A bracket reaches from the foot of a travelling bridge out over a granite rail and down its outer side. It holds one air pad on top of the rail and one against the side. This part is one of the bracket's two side walls. Sizes are y from the rail's outer face, positive toward the bridge, and z from the floor.
- Rail: y 0 to 320, top at z 1,350, with a rack on it up to 1,379.
- Bridge foot: a vertical plate at y 360.
- Bracket top plate: underside at z 1,600.5. Bracket front: y -225. Bracket floor: z 1,145.
- The side pad's mounting plate fills y -85 to -60.
- Load on this wall: 7.3 kN up at y 178, and 4 kN outward at z 1,245.
- It also carries a standard 22 mm emergency stop, in reach from the aisle.
- Four a year.

The wall has to pass over the rail and hang down outside it, so it is an inverted L, cut from 9.53 S235 plate. The arm's lower edge is at z 1,420, which clears the rack by 41. The hanging part ends 35 outside the rail and still overlaps the pad's mounting plate for the weld.

The weakest place is the root at the bridge foot, where the arm is 180.5 high. The moment there is 7,300 x 182 + 4,000 x 265 = 2.4 kN m. The section modulus is 9.53 x 180.5² / 6 = 51,700 mm³, so bending gives 46 MPa, even with no help from the top plate.

The stop button gets its standard 22.5 hole at y -150 and z 1,540. That is on the aisle side of the rail and at about shoulder height, well away from the root. But the full plate is too thick for the stop: a standard one clamps panels of 1 to 6, and this is 9.53, so 3.53 too much. A pocket round the hole, 60 across and 4.5 deep, is therefore milled into the face inside the bracket, which leaves 5 to clamp.

CAD program (build123d, mm):

```python
"""Button cheek, drawn flat: X is y from the rail's outer face, Y is the height above z 1,145, and the stop's head sits on the face at Z = 0."""

from build123d import *

PLATE = 9.53
ARM_Y = -225
ARM_Z = 1145
SOLE_Z = 1420
SHELF_Z = 1610
LEG_Y0 = 360
AISLE_BUTTON = (-150, 1540)
BUTTON_HOLE = 22.5
BUTTON_POCKET = (60, 4.5)  # diameter and depth; the stop clamps 6 at most


def poly(*points):
    with BuildSketch() as sketch:
        turn = sum(a[0] * b[1] - a[1] * b[0] for a, b in zip(points, points[1:] + points[:1]))
        Polygon(*(points if turn > 0 else points[::-1]), align=None)
    return sketch.sketch


def shifted(spots, x, y):
    return [(u + x, v + y) for u, v in spots]


def drill(diameter, spots=((0, 0),), plane=Plane.XY, depth=None):
    """Holes into the face that the plane lies on; right through if no depth is given."""
    with Locations(*[plane.location * Pos(*spot) for spot in spots]):
        if depth:
            Cylinder(diameter / 2, depth, align=(Align.CENTER, Align.CENTER, Align.MAX), mode=Mode.SUBTRACT)
        else:
            Hole(diameter / 2)


def cheek_outline():
    high, sole, toe, gap = SHELF_Z - PLATE - ARM_Z, SOLE_Z - ARM_Z, -70, -35
    return poly((ARM_Y, 0), (toe, 0), (toe, 40), (gap, 40), (gap, sole), (LEG_Y0, sole), (LEG_Y0, high), (ARM_Y, high))


with BuildPart() as cheek:
    extrude(cheek_outline(), PLATE)
    drill(BUTTON_HOLE, shifted([AISLE_BUTTON], 0, -ARM_Z))
    drill(BUTTON_POCKET[0], shifted([AISLE_BUTTON], 0, -ARM_Z), Plane.XY.offset(PLATE), BUTTON_POCKET[1])  # from inside the bracket

result = cheek.part
```
